Two saddles carry the bridge of a pipetting robot along rails under its deck. Each joins a rail carriage, an upright and a drive belt. Datum: centre of the carriage's mounting face, which looks down; X toward the machine's middle, Y along the rail, Z up.

- Carriage: M3 threads, 3.5 mm deep, at X ±10, Y ±10. M3 × 12 screws.
- Upright: its flat foot stands against the saddle at X −19, Z −12 to 0, held by M4 screws at Y ±20, Z −6 that reach 10 mm in.
- Belt: 6 mm wide, centred at X 31, its back running at Z −12. Its clamp covers X 28 to 43 and Y ±12, with M3 screws at X 38.5, Y ±7.
- The ends at Y ±30 are the travel stops.
- Loads: 75 N vertically and 6.7 N m about X from tip fitting; up to 66 N from the belt.
- 400 a year; one part for both sides.

Three neighbours meet here at right angles, so a plain milled block of 6061-T6 serves best: 63 × 60 × 12 mm, tumbled and anodised.

Its 12 mm thickness puts the underside exactly at the belt's back, so the belt lies flat under its clamp without a spacer. The same 12 mm gives the upright a side face to stand on. The inner edge is at X 44, 1 mm past the clamp.

The M3 screws for the carriage enter from below, in counterbores 3 mm deep. That leaves a 9 mm grip, so a 12 mm screw enters the carriage by 3 mm and cannot bottom in its 3.5 mm thread.

The upright's M4 threads are 11.5 mm deep for 10 mm of screw. They are 40 mm apart, so 6.7 N m and 75 N together load one of them sideways with about 205 N, which is little for M4. All holes are symmetrical in Y, so the same part turned round fits the other side.

CAD program (OpenSCAD, mm):

```openscad
// Saddle. Here z = 0 is its underside, 12 mm below the brief's datum; X and Y are the same.

$fn = 96;

PITCH = 0.7;  // M4
CLEAR = 3.4;  // M3
SLIDER_HOLES = [20, 20];  // hole pitches
CLAMP_OFF = 7.5;
CLAMP_HOLES = 14;
Y_RAIL_X = 212;
Y_BELT_X = 181;
SADDLE_L = 60;
SADDLE_T = 12;
SADDLE_SCREWS = 40;
UPRIGHT_X = 231;
SIDES = [-1, 1];
eps = 0.01;


// A hole that starts at z = 0 and goes up.
module drill(d, depth) {
    translate([0, 0, -eps])
        cylinder(d = d, h = depth + eps);
}

// A blind thread, with the tap drill's run-on.
module tap(d, pitch, depth) {
    drill(d, depth);
    drill(d - pitch, depth + 2 * pitch);
}


difference() {
    translate([Y_RAIL_X - UPRIGHT_X, -SADDLE_L / 2, 0])
        cube([UPRIGHT_X - Y_BELT_X + 13, SADDLE_L, SADDLE_T]);

    // slider screws, with their heads sunk in the underside
    for (i = SIDES, j = SIDES)
        translate([i * SLIDER_HOLES[0] / 2, j * SLIDER_HOLES[1] / 2, 0]) {
            drill(CLEAR, SADDLE_T + eps);
            drill(6, 3);
        }

    // belt clamp
    for (s = SIDES)
        translate([Y_RAIL_X - Y_BELT_X + CLAMP_OFF, s * CLAMP_HOLES / 2, 0])
            drill(3, SADDLE_T + eps);

    // upright screws
    for (s = SIDES)
        translate([Y_RAIL_X - UPRIGHT_X, s * SADDLE_SCREWS / 2, SADDLE_T / 2])
            rotate([0, 90, 0])
                tap(4, PITCH, 11.5);
}
```
